- A pallet fork made as a channel of 8 mm plate, 180 mm wide and 60 mm high, open downward, is too weak along its lower edges. Each flange needs reinforcing from the inside.
- Load: 4.9 kN spread over 1,200 mm from the heel. Bending is 2.9 kN·m at the heel, 2.1 kN·m at 186 mm and 0.84 kN·m at 560 mm. Outside strips already help over the first 186 mm.
- Room: a fixed support leg inside leaves 16.5 mm beside each flange. A cable tube runs along one flange, 35 mm above its lower edge.
- At 702 mm from the heel a roller pin reaches to within 11 mm of the flange.
- The fork's top has openings 85 mm wide, from 566 to 594 mm and from 624 to 780 mm from the heel.
- The fork drops over the leg at every lowering. 400 pieces a year.

The open edge of the channel is furthest from its neutral axis, so steel does most there. Beyond the outside strips the bare fork would see 2.1 million × 44.3 / 645,000 = 144 MPa. A strip of 12.7 × 30 mm along each lower edge raises the second moment to 1.19 million mm⁴ and cuts this to 65 MPa.

The thickness leaves 3.8 mm to the leg, and the height stays 5 mm under the cable tube.

The moment falls toward the tip, so the strip keeps its full height only for 280 mm. It then tapers to 8 mm at 560 mm, where the bare channel carries the moment at 58 MPa. At the first opening in the top, just beyond, this rises to 0.82 million × 39.0 / 506,000 = 63 MPa. It also ends well before the roller pin, which it would otherwise foul.

It is laser-cut from S355 plate and welded along its whole length.

The part in build123d (millimetres):

```python
"""Fork stiffener. Welded all along; at the heel it is welded through, like the flange and the outside strip, to the upright plate that carries the fork.

x = 0 is the heel, and the tip lies toward -x; y is the height above the floor, with the fork's lower edge at 28.
"""

from build123d import *

T13 = 12.7
FORK_TOP = 88
FORK_H = 60
STIFFENER_T, STIFFENER_H, STIFFENER_FULL, STIFFENER_L, STIFFENER_TIP = T13, 30, 280, 560, 8  # inside each flange, tapered to where little moment is left


def outline(points, mode=Mode.ADD):
    turn = sum(a[0] * b[1] - a[1] * b[0] for a, b in zip(points, [*points[1:], points[0]]))
    return Polygon(*(points if turn > 0 else points[::-1]), align=None, mode=mode)


low = FORK_TOP - FORK_H
with BuildPart() as stiffener:
    with BuildSketch():
        outline([(0, low), (0, low + STIFFENER_H), (-STIFFENER_FULL, low + STIFFENER_H), (-STIFFENER_L, low + STIFFENER_TIP), (-STIFFENER_L, low)])
    extrude(amount=STIFFENER_T)

result = stiffener.part
```
